Two linear carriages stand still in a gripper while their rails travel. One piece must hold both carriages to the housing. Heights are from the housing's front face.

- Housing: six M2.5 threads on a 52 mm circle, the first on the line of travel, in 5.5 mm bosses.
- Drive: a round pilot, 44.96 mm, from 2 to 8 mm high, centres the piece.
- Carriages: one on each side, mounting faces 24.7 mm from the axis and looking outward, centres 19 mm high. Each is 29 mm along the travel and 20 mm high, with four M3 threads 3 mm deep, spaced 10 mm along the travel and 15 mm in height. The last 5 mm at each end is a plastic cap, set back 0.3 mm from the mounting face.
- Racks, rails and stops pass between, within 21.3 mm of the axis and above 11 mm.
- Loads on each side: 98 N across the travel at 75 mm high; a twist of 9.8 N·m about the carriage's mounting direction.
- Stay within 37.5 mm of the axis across the travel.
- 800 a year.

The two rails must run parallel and at equal distance from the axis. A single piece milled from 6061 plate allows both carriage seats and the 45 mm pilot bore to be cut in one set-up, so no shimming is needed.

An 8 mm round plate carries two brackets, 35 mm wide and 8 mm thick behind the carriages. The weakest section is at the lower carriage screws, where two counterbores leave about 220 mm³ of section modulus: 98 N × 63.5 mm gives 28 MPa.

The twist would load the four M3 screws by slip alone, so each seat ends in a ledge, at a height of 9 mm, that squares the carriage and backs it. The carriage screws are sunk 4.7 mm, so that an M3 × 6 takes 2.7 mm of the 3 mm thread and does not bottom.

Four of the six housing screws lie at the brackets' inner faces. Their counterbores run up the brackets as grooves, so a straight key reaches them.

CAD program (build123d, mm):

```python
"""Front frame."""

from math import cos, hypot, radians, sin
from build123d import *

LEAD = 0.3  # lead-in chamfer
CLEAR = {2: 2.2, 2.5: 2.7, 3: 3.4, 4: 4.5}  # ISO 273 clearance holes
HOUSING_L = 40
BOSS_PCD = 52
BOSS_D = 5.5
BOSS_COUNT = 6
GUIDE_H = 10
CARRIAGE_W = 20
CARRIAGE_HOLES = (10, 15)
MODULE = 0.8
PINION_TEETH = 20
PINION_R = MODULE * PINION_TEETH / 2
RACK_H = 7.5
RACK_BACK = PINION_R - MODULE + RACK_H  # from the axis to the rail's seat
GUIDE_Z = 59
PLATE_D, PLATE_T, PLATE_BORE, PLATE_BLEND, PLATE_CHAMFER = BOSS_PCD + BOSS_D, 8, 45, 5.5, 1
BRACKET_W, BRACKET_T, BRACKET_CORNER, LIP_H, LIP_ROOT = 35, 8, 3, 2, 4
SEAT_Y = RACK_BACK + GUIDE_H
BRACKET_Y = SEAT_Y + BRACKET_T
FRAME_H = GUIDE_Z + CARRIAGE_W / 2 - HOUSING_L
FRAME_SINK_D, FRAME_SINK, BRACKET_SINK_D, MOUTH_R = 5, 2.7, 6, 1
BRACKET_SINK = 4.7  # an M3 x 6 takes 2.7 of the carriage's 3 mm of thread, and does not bottom
LEDGE_H = FRAME_H - CARRIAGE_W  # a ledge squares each carriage and backs it against the twist of the grip


def polar(r, angle):
    return r * cos(radians(angle)), r * sin(radians(angle))


def circle_of(pcd, angles):
    """Points on a pitch circle; a count gives even steps."""
    return [polar(pcd / 2, a) for a in (range(0, 360, 360 // angles) if isinstance(angles, int) else angles)]


def broken(profile):
    """A half section's corners (r, z) or (r, z, chamfer), with the chamfers cut."""
    points = []
    for k, (r, z, *chamfer_size) in enumerate(profile):
        for other in (profile[k - 1], profile[(k + 1) % len(profile)]) if chamfer_size else ():
            share = chamfer_size[0] / hypot(other[0] - r, other[1] - z)
            points.append((r + (other[0] - r) * share, z + (other[1] - z) * share))
        if not chamfer_size:
            points.append((r, z))
    return points


def half_section(profile):
    """The sketch that a turned piece is revolved from."""
    with BuildSketch(Plane.XZ) as sketch:
        with BuildLine():
            Polyline(broken(profile), close=True)
        make_face()
    return sketch.sketch


def drilled(d, depth):
    """A hole that goes down from each of the present locations."""
    Cylinder(d / 2, depth, align=(Align.CENTER, Align.CENTER, Align.MAX), mode=Mode.SUBTRACT)


def on_face(z, points, up=1):
    """Places on the face at z, which looks up or down."""
    return [Location((x, y, z), (0 if up > 0 else 180, 0, 0)) for x, y in points]


def frame_outline():
    """The round plate with the roots of both brackets, blended where they meet."""
    with BuildSketch() as sketch:
        Circle(PLATE_D / 2)
        RectangleRounded(BRACKET_W, 2 * BRACKET_Y, BRACKET_CORNER)
        fillet([v for v in sketch.vertices() if abs(hypot(v.X, v.Y) - PLATE_D / 2) < 0.01], PLATE_BLEND)
    return sketch.sketch


def rim_notches():
    """The counterbores at the plate's sides open to its rim, with rounded mouths."""
    with BuildSketch() as kept:
        Circle(PLATE_D / 2)
        with PolarLocations(BOSS_PCD / 2 + FRAME_SINK_D / 2, 2):
            SlotCenterToCenter(FRAME_SINK_D, FRAME_SINK_D)
        Circle(PLATE_D / 2, mode=Mode.INTERSECT)
        with PolarLocations(BOSS_PCD / 2 + FRAME_SINK_D / 2, 2):
            SlotCenterToCenter(FRAME_SINK_D, FRAME_SINK_D, mode=Mode.SUBTRACT)
        fillet([v for v in kept.vertices() if abs(hypot(v.X, v.Y) - PLATE_D / 2) < 0.01], MOUTH_R)
    with BuildSketch() as sketch:
        Rectangle(PLATE_D + 2, 2 * FRAME_SINK_D)
        add(kept.sketch, mode=Mode.SUBTRACT)
    return sketch.sketch


BRACKET_HOLES = [(sx * CARRIAGE_HOLES[0] / 2, GUIDE_Z - HOUSING_L + sz * CARRIAGE_HOLES[1] / 2) for sz in (-1, 1) for sx in (-1, 1)]
GROOVE_X, GROOVE_Y = polar(BOSS_PCD / 2, 60)  # the counterbores of four frame screws run along the brackets as grooves


def bracket_face():
    """A bracket's outer layer, in x and z: the front counterbores open through its edge with rounded mouths."""
    with BuildSketch() as sketch:
        Rectangle(BRACKET_W, FRAME_H, align=(Align.CENTER, Align.MIN))
        with Locations(BRACKET_HOLES):
            Circle(BRACKET_SINK_D / 2, mode=Mode.SUBTRACT)
        fillet([v for v in sketch.vertices() if abs(v.Y - FRAME_H) < 0.01 and abs(v.X) < BRACKET_W / 2 - 1], MOUTH_R)
    return sketch.sketch


lip_y = SEAT_Y - LIP_H
with BuildPart() as part:
    extrude(frame_outline(), amount=PLATE_T)
    chamfer(part.faces().sort_by(Axis.Z)[0].edges(), PLATE_CHAMFER)
    with BuildSketch(Plane.XY.offset(PLATE_T)):
        RectangleRounded(BRACKET_W, 2 * BRACKET_Y, BRACKET_CORNER)
    extrude(amount=FRAME_H - PLATE_T)
    with BuildSketch(Plane.YZ):  # the fork between the brackets
        with Locations((0, PLATE_T)):
            RectangleRounded(2 * lip_y, 2 * FRAME_H, LIP_ROOT, align=(Align.CENTER, Align.MIN))
    extrude(amount=BRACKET_W, both=True, mode=Mode.SUBTRACT)
    with BuildSketch(Plane.XY.offset(LEDGE_H)):  # the carriages' seats, down to their ledges
        Rectangle(2 * GROOVE_X, 2 * SEAT_Y)
    extrude(amount=FRAME_H, mode=Mode.SUBTRACT)
    with BuildSketch(Plane.XY.offset(PLATE_T)):
        Rectangle(2 * GROOVE_X + FRAME_SINK_D, 2 * GROOVE_Y)
    extrude(amount=FRAME_H, mode=Mode.SUBTRACT)
    with Locations(on_face(FRAME_H, circle_of(BOSS_PCD, BOSS_COUNT))):
        drilled(FRAME_SINK_D, FRAME_H - PLATE_T + FRAME_SINK)
        drilled(CLEAR[2.5], FRAME_H)
    with BuildSketch(Plane.XY.offset(PLATE_T)):
        add(rim_notches())
    extrude(amount=-FRAME_SINK, mode=Mode.SUBTRACT)
    revolve(half_section([(0, 0), (PLATE_BORE / 2 + LEAD, 0), (PLATE_BORE / 2, LEAD), (PLATE_BORE / 2, PLATE_T), (0, PLATE_T)]), Axis.Z, mode=Mode.SUBTRACT)
    for side in (-1, 1):
        outside = Plane.XZ.offset(side * BRACKET_Y)
        with BuildSketch(outside):
            with Locations((0, PLATE_T)):
                Rectangle(BRACKET_W - 2 * BRACKET_CORNER, FRAME_H, align=(Align.CENTER, Align.MIN))
            add(bracket_face(), mode=Mode.SUBTRACT)
        extrude(amount=BRACKET_SINK, dir=(0, side, 0), mode=Mode.SUBTRACT)
        with BuildSketch(outside):
            with Locations(BRACKET_HOLES):
                Circle(CLEAR[3] / 2)
        extrude(amount=BRACKET_T, dir=(0, side, 0), mode=Mode.SUBTRACT)

result = part.part
```
